The microscope of a wafer probe station hangs in a holder on a vertical focus slide. Design the holder. Datum: the lens axis and the holder's top face.
- Lens adapter: a 76 mm spigot, 25 long, with a flange 88 across that rests on the top face. Other microscopes with the usual 76 mm seat should fit too. It must be centred, held firmly and removable from outside.
- Focus slide: a flat face 44 wide, 80 behind the axis. Two M4 screws come through it on the centre line, 6.5 and 18.5 below the top, and reach 8 past the face.
- Microscope with camera: 1.2 kg, on the lens axis.
- Needle positioners stand below: the holder may reach no lower than 30 under the top face.
- Operators see it and touch it daily.
- 60 a year.

One milled piece of 6061 does it: a ring round the lens and a neck back to the slide. A joint between the two would be one more place for the image to shift.

The ring is bored 76 and is 25 high, the length of the adapter's spigot. Outside it is 98, which gives a wall of 11. That takes M4 x 10 set screws without their standing out, and the top stays flat beyond the adapter's flange. Three such screws, 120° apart and 8 below the top, hold the spigot.

The neck is 44 wide like the slide and runs into the ring with 7 mm radii. Its end has two M4 threads 12 deep. The microscope tips the ring with 12 N x 80 mm = 0.96 N m; taken by the upper screw alone, 16.5 above the neck's lower edge, that is 58 N, little for an M4.

Top and bottom edges are rounded by 2 for the hands. A shallow line runs round the front. The ring is painted with its seat masked, so the bore keeps its size.

CAD program (OpenSCAD, mm):

```openscad
// Scope ring.

$fn = 96;
eps = 0.01;

SCOPE_ROUND = 2;
RING_D = 98;
RING_BORE = 76;
RING_H = 25;
RING_FN = 180;
RING_SEAM = [1, 0.8];  // height, depth
RING_SEAM_Z = -13;
RING_SEAM_ARC = [150, 240];  // start, sweep
SEAM_SAW = 10;
RING_SEAM_R = (RING_D + SEAM_SAW) / 2 - RING_SEAM[1];
RING_SCREWS = [270, 30, 150];
FOCUS_SLIDE_YS = [80, 96];
RING_BOLTS = [-18.5, -6.5];

ARM_HALF = 22;
ARM_R = 3;
NECK_R = 7;
NECK_X = ARM_HALF + NECK_R;
NECK_Y = sqrt(pow(RING_D / 2 + NECK_R, 2) - pow(NECK_X, 2));
ROUND_STEPS = 8;

// Side profile from bottom to top; its ends curve inwards (way = 1) or outwards (way = -1).
function flank(r, way) = [
    for (end = [[-RING_H + SCOPE_ROUND, -90], [-SCOPE_ROUND, 0]], k = [0 : ROUND_STEPS])
        let (a = end[1] + 90 * k / ROUND_STEPS)
            [r - way * SCOPE_ROUND * (1 - cos(a)), end[0] + SCOPE_ROUND * sin(a)]
];

// A disc over the full height with rounded rims.
module round_disc(r) {
    rotate_extrude()
        polygon(concat([[0, -RING_H]], flank(r, 1), [[0, 0]]));
}

// The space beside a neck fillet, flared at both faces.
module neck_cutter() {
    flare = NECK_R + SCOPE_ROUND;
    rotate_extrude()
        polygon(concat(
            [[0, -RING_H - eps], [flare, -RING_H - eps]],
            flank(NECK_R, -1),
            [[flare, eps], [0, eps]]
        ));
}

module arm() {
    hull()
        for (x = [-1, 1] * (ARM_HALF - ARM_R), y = [ARM_R, FOCUS_SLIDE_YS[0] - ARM_R])
            translate([x, y, 0])
                round_disc(ARM_R);
}

// Fillets between the ring and the arm.
module neck() {
    difference() {
        translate([0, 0, -RING_H])
            linear_extrude(RING_H)
                polygon([[0, 0], [NECK_X, NECK_Y], [-NECK_X, NECK_Y]]);
        for (x = [-NECK_X, NECK_X])
            translate([x, NECK_Y, 0])
                neck_cutter();
    }
}

// An arc-shaped slot with round ends.
module seam() {
    translate([0, 0, RING_SEAM_Z]) {
        rotate([0, 0, RING_SEAM_ARC[0]])
            rotate_extrude(angle = RING_SEAM_ARC[1], $fn = RING_FN)
                translate([RING_SEAM_R - SEAM_SAW / 2, 0])
                    square([SEAM_SAW, RING_SEAM[0]]);
        for (angle = [RING_SEAM_ARC[0], RING_SEAM_ARC[0] + RING_SEAM_ARC[1]])
            rotate([0, 0, angle])
                translate([RING_SEAM_R, 0, 0])
                    cylinder(d = SEAM_SAW, h = RING_SEAM[0]);
    }
}

difference() {
    union() {
        round_disc(RING_D / 2, $fn = RING_FN);
        arm();
        neck();
    }

    seam();

    translate([0, 0, -RING_H - eps])
        cylinder(d = RING_BORE, h = RING_H + 2 * eps, $fn = RING_FN);

    for (angle = RING_SCREWS)
        rotate([0, 0, angle])
            translate([RING_BORE / 2 - 2, 0, -8])
                rotate([0, 90, 0])
                    cylinder(d = 4, h = 14);

    for (z = RING_BOLTS)
        translate([0, FOCUS_SLIDE_YS[0] - 12, z])
            rotate([-90, 0, 0])
                cylinder(d = 4, h = 12 + eps);
}
```
